Customers bolt their grippers to this part, the last one of a robot arm. Distances are along the tool axis from the wrist centre. Behind it a gear output, 31 mm across, ends at 59 mm with a 16 mm pilot bore, 3 mm deep, and eight M2.5 threads on a 22 mm circle; round it a fixed housing of 60 mm diameter and 55 mm bore ends at the same level, and in that bore the gear's fixed body, 42.5 mm across, ends at 57 mm. The tool face lies at 65 mm and has four M4 threads on a 31.5 mm circle, a 5 H7 dowel hole on that circle and a 12 H7 centre. The load is 4 kg, with up to 9.9 N m of tilting moment at peak. Users must be able to see its zero position, against a dot on the housing that then lies opposite the dowel hole. 1,500 a year.

Only 6 mm lie between gear output and tool face, and tools are changed often, so the threads should be in steel. The flange is turned from C45, drilled on a mill and nickel plated.

At peak the tilt can lie along a diagonal of the four M4 threads. Two of them, 31.5 mm apart, then take it alone and see 9.9 / 0.0315 = 314 N each, over 6 mm of thread. The eight M2.5 heads sink into 2.8 mm counterbores and end 0.3 mm below the face. They sit between the tool's holes, with about 2 mm of steel left at the closest place.

A 16 mm spigot centres the flange on the gear. Behind the 60 mm disc a step of 40 mm diameter, 1 mm high, keeps the rim clear of the fixed housing. At 36 mm the dowel hole would break 0.25 mm out of its side, and the M4 threads would have only 0.25 mm of steel outside them there, which would leave 5 of their 6 mm sound. At 40 mm the steel outside them is 1.75 mm at the dowel hole and 2.25 mm at the threads, and the step still lies inside the housing's bore and 2 mm above the gear's fixed body. The 12 mm centre is 4 mm deep. A dot in the rim marks zero.

The model, in CadQuery:

```python
"""Tool flange."""

import math
import cadquery as cq

TOOL_FACE = 65
PLAY = 0.04  # off the diameter of pilots
LEAD_IN = 0.4
DRILL_POINT = math.tan(math.radians(20)) / 2
FLANGE_PILOT = 16  # bore in the J6 output

HEAD_D = 60
J6_SEAT = 42
J6_OUTPUT = J6_SEAT + 17
ORIGIN_DOT = (2, 0.4)
TOOL_PCD, TOOL_CENTRE, FLANGE_HEADS = 31.5, 12, TOOL_FACE - 2.8

pilot_r = (FLANGE_PILOT - PLAY) / 2
blank = (
    cq.Workplane("XZ")
    .polyline([
        (0, J6_OUTPUT - 2.5),
        (pilot_r - LEAD_IN, J6_OUTPUT - 2.5),
        (pilot_r, J6_OUTPUT - 2.5 + LEAD_IN),
        (pilot_r, J6_OUTPUT),
        (20 - LEAD_IN, J6_OUTPUT),
        (20, J6_OUTPUT + LEAD_IN),
        (20, J6_OUTPUT + 1),
        (HEAD_D / 2 - LEAD_IN, J6_OUTPUT + 1),
        (HEAD_D / 2, J6_OUTPUT + 1 + LEAD_IN),
        (HEAD_D / 2, TOOL_FACE - LEAD_IN),
        (HEAD_D / 2 - LEAD_IN, TOOL_FACE),
        (TOOL_CENTRE / 2 + LEAD_IN, TOOL_FACE),
        (TOOL_CENTRE / 2, TOOL_FACE - LEAD_IN),
        (TOOL_CENTRE / 2, TOOL_FACE - 4),
        (0, TOOL_FACE - 4),
    ])
    .close()
    .revolve(360, (0, 0), (0, 1))
)

piece = (
    blank
    # reducer screws and counterbores
    .faces(">Z").workplane()
    .polarArray(22 / 2, 22.5, 360, 8)
    .cboreHole(2.9, 5, TOOL_FACE - FLANGE_HEADS)
    # tool threads
    .faces(">Z").workplane()
    .polarArray(TOOL_PCD / 2, 45, 360, 4)
    .hole(4)
    # centre hole
    .faces(">Z").workplane()
    .hole(3)
    # dowel hole
    .faces(">Z").workplane()
    .pushPoints([(0, -TOOL_PCD / 2)])
    .hole(5)
)

# J6 origin dot
dot_d, dot_depth = ORIGIN_DOT
dot_floor = HEAD_D / 2 - dot_depth
origin_dot = (
    cq.Workplane("YZ", origin=(0, 0, TOOL_FACE - 2.5))
    .polyline([
        (HEAD_D / 2, 0),
        (HEAD_D / 2, dot_d / 2),
        (dot_floor, dot_d / 2),
        (dot_floor - dot_d * DRILL_POINT, 0),
    ])
    .close()
    .revolve(360, (0, 0), (1, 0))
)

result = piece.cut(origin_dot)
```
